A garrison officer in khaki field dress is a bishop in a figural chess set; the other bishop of his army wears dark blue, and players must not take either for a king. He is glued to a plinth with a 20 mm flat top and a central hole of 5 mm diameter, 7 mm deep. His king rises 62 mm above the same level, and he should stay visibly shorter, on a 34.5 mm square. The load is 5 N sideways at the head with the plinth held. One goes into each of 40 sets a year.

He is bareheaded, which keeps him to about 57 mm, some 5 mm below the king, and leaves no hat to be read as a crown. Field dress shows in a waist belt and a belt over the shoulder at 48°. Both stand 0.4 mm out from the coat, enough for a brush to follow.

The right hand lies in front of the body and the left on the hip, so both arms end on the coat and neither hand is free to snap. The coat's hem is 23 mm above the plinth.

For 40 a year I print him in resin, upright, with a 20 mm round base and a 4.5 mm peg, 6 mm long. The ankles, 3.8 mm thick, are the weakest section: 5 N at the head, about 51 mm higher, gives roughly 24 MPa. I expect the resin to bear 45, but it is brittle and must be tested.

The model, in CadQuery:

```python
"""Khaki officer."""

from math import cos, pi, sin
import cadquery as cq

GAP = 0.5
GROUND_R = 10
GROUND_T = 2.5
PEG_D = 5
PEG_L = 6
BELT_T = 0.4
FOLD = 0.09
SHOULDER_Z = 47
HEM = 24
FLARE = 3.4 + HEM / 9
SASH = -48


def section(wide, deep, folds):
    """An oval, smooth or gathered into folds."""
    count = 2 * (folds or 4)
    rim = [cq.Vector(wide * cos(2 * pi * k / count), deep * sin(2 * pi * k / count), 0) * (1 - FOLD * (folds and k % 2)) for k in range(count)]
    if folds:
        return cq.Wire.assembleEdges([cq.Edge.makeSpline([rim[k - 1], rim[k], rim[k + 1]], parameters=[0, 1, 2]) for k in range(0, count, 2)])
    return cq.Wire.assembleEdges([cq.Edge.makeSpline(rim, periodic=True, parameters=list(range(count + 1)))])


def carved(*rows, folds=0):
    """A flowing body through sections (x, y, z, half width, half depth) that stand square to its line; one size makes a section round."""
    spots, across = [cq.Vector(*row[:3]) for row in rows], cq.Vector(1, 0, 0)
    runs = [(b - a).normalized() for a, b in zip(spots, spots[1:])]
    wires = []
    for row, spot, before, after in zip(rows, spots, runs[:1] + runs, runs + runs[-1:]):
        way = (before + after).normalized()
        across = across - way * across.dot(way)
        wires.append(section(row[3], row[-1], folds).moved(cq.Location(cq.Plane(spot, across, way))))
    return cq.Workplane(obj=cq.Solid.makeLoft(wires).clean())


def mirrored(side, rows):
    return [(side * x, *rest) for x, *rest in rows]


def fused(*parts):
    whole = cq.Workplane()
    for part in parts:
        whole.add(part)
    return whole.combine()


TORSO = [(0, 0.4, 2.4, 1.5), (0, 0.4, 0.8, 4.2, 2.4), (0, 0.3, -1.6, 5.6, 3.2), (0, 0, -5.5, 5.1, 3.7), (0, 0, -10.5, 4.1, 3),
         (0, 0.1, -15, 4.7, 3.3), (0, 0.2, -19, 3.9, 2.6)]
HAIR = [(0, 2.3, 4.6, 1.2), (0, 1.5, 6, 2.6, 2.4), (0, 0.5, 7.8, 2.9, 3.1), (0, -0.3, 9.3, 2.1, 2.3), (0, -0.6, 9.9, 0.8)]
UPPER_ARM = [(-0.25, 0.7), (-0.1, 1.8), (0.25, 2.2), (0.65, 2), (1, 1.7), (1.17, 0.7)]  # as (share of the length, radius)
FOREARM = [(-0.2, 0.6), (0, 1.5), (0.35, 1.8), (0.7, 1.6), (1, 1.45)]
ARMS = {"hip": [(9.8, 1.5, -7), (6.2, -0.8, -11.8)], "front": [(7, 0, -8.2), (3.6, -3.4, -11)]}  # elbow and wrist


def head():
    skull = carved((0, -1.7, 2.9, 0.8), (0, -1.1, 3.7, 1.8, 2), (0, -0.4, 5.3, 2.4, 2.9), (0, -0.1, 7.2, 2.5, 3), (0, 0, 8.6, 1.7, 2.1))
    nose = carved((0, -2.6, 7.2, 0.3), (0, -3, 6.2, 0.4, 0.6), (0, -3.2, 5.3, 0.6, 0.8))
    eyes = cq.Workplane(origin=(0, -3.5, 6.6)).rarray(2.4, 1, 2, 1).sphere(0.8)
    mouth = cq.Workplane(origin=(0, -3.3, 4.5)).box(1.6, 1.4, 0.4)
    ears = cq.Workplane(origin=(0, 0, 5.9)).rarray(4.5, 1, 2, 1).sphere(0.7)
    neck = carved((0, 0.5, 0.5, 2.1), (0, 0.3, 3, 1.8), (0, 0.2, 5.6, 1.7))
    return skull.union(nose).cut(eyes).cut(mouth).union(ears).union(neck).union(carved(*HAIR, folds=8))


def arm(side, pose):
    """A sleeve, and a hand with fingers and thumb."""
    shoulder, elbow, wrist = [cq.Vector(*spot) for spot in mirrored(side, [(4.9, 0.3, -1.7), *ARMS[pose]])]
    parts = [carved(*[(*(a + (b - a) * share).toTuple(), r) for share, r in rows])
             for a, b, rows in ((shoulder, elbow, UPPER_ARM), (elbow, wrist, FOREARM))]
    cuff = cq.Location(cq.Plane(wrist, normal=wrist - elbow))
    fingers = carved((0, 0, -1.5, 0.9), (0, 0, 0.4, 1.05), (0, 0, 1.9, 1.4, 1.1), (0, 0.2, 3.4, 1.1, 0.7), folds=6)
    thumb = carved((0.2 * side, 0, 0.5, 0.5), (1.1 * side, 0.5, 1.5, 0.6), (1.3 * side, 1, 2.6, 0.45))
    return fused(*parts, fingers.val().moved(cuff), thumb.val().moved(cuff))


def torso():
    """With a waist belt, and a belt over the shoulder."""
    girth = carved(*[(x, y, z, *[half + BELT_T for half in halves]) for x, y, z, *halves in TORSO])
    waist = cq.Workplane(origin=(0, 0, -10.6)).box(20, 20, 2.2)
    sash = cq.Workplane().box(20, 20, 1.6).rotate((0, 0, 0), (0, 1, 0), SASH).translate((0, 0, -4.6))
    return fused(carved(*TORSO), girth.intersect(waist.union(sash)))


def bust():
    """From the hair to the skirt of the coat, which ends HEM below the shoulders."""
    skirt = carved((0, 0, -10.5, 3.6, 2.5), (0, 0, -14.5, 5.6, 4.1), (0, 0, -(14.5 + HEM) / 2, 2.9 + FLARE / 2, 2.2 + 0.4 * FLARE),
                   (0, 0, -HEM, FLARE, 0.8 * FLARE))
    return [part.translate((0, 0, SHOULDER_Z)) for part in (torso(), skirt, head(), arm(-1, "front"), arm(1, "hip"))]


def boot(x, y, z, turn):
    return (
        carved((0, 2.3, 0.8, 0.8), (0, 1.2, 0.9, 1.7, 1.6), (0, -1.4, 0.8, 1.7, 1.5), (0, -3.7, 0.5, 1.4, 1), (0, -4.7, 0.4, 0.6))
        .rotate((0, 0, 0), (0, 0, 1), turn)
        .translate((x, y, z))
    )


legs = []
for side, step in ((-1, 0.6), (1, -0.8)):
    legs.append(carved(*mirrored(side, [(1.8, 0.1, 31, 2.1), (2.3, step / 2 - 0.2, 24, 2.5), (2.8, step - 0.5, 17, 2.15), (3, step + 0.4, 11.5, 2.25),
                                        (3.1, step + 0.4, 6, 1.9), (3.1, step + 0.3, 1.5, 2)])))
    legs.append(boot(side * 3.1, step, GROUND_T, side * 14))

ground = (
    cq.Workplane("XZ")
    .polyline([(0, -PEG_L), ((PEG_D - GAP) / 2, -PEG_L), ((PEG_D - GAP) / 2, 0), (GROUND_R, 0), (GROUND_R, 1.5),
               (GROUND_R - 1.5, GROUND_T), (0, GROUND_T)])
    .close()
    .revolve(360, (0, 0, 0), (0, 1, 0))
)

result = fused(*bust(), *legs, ground)
```
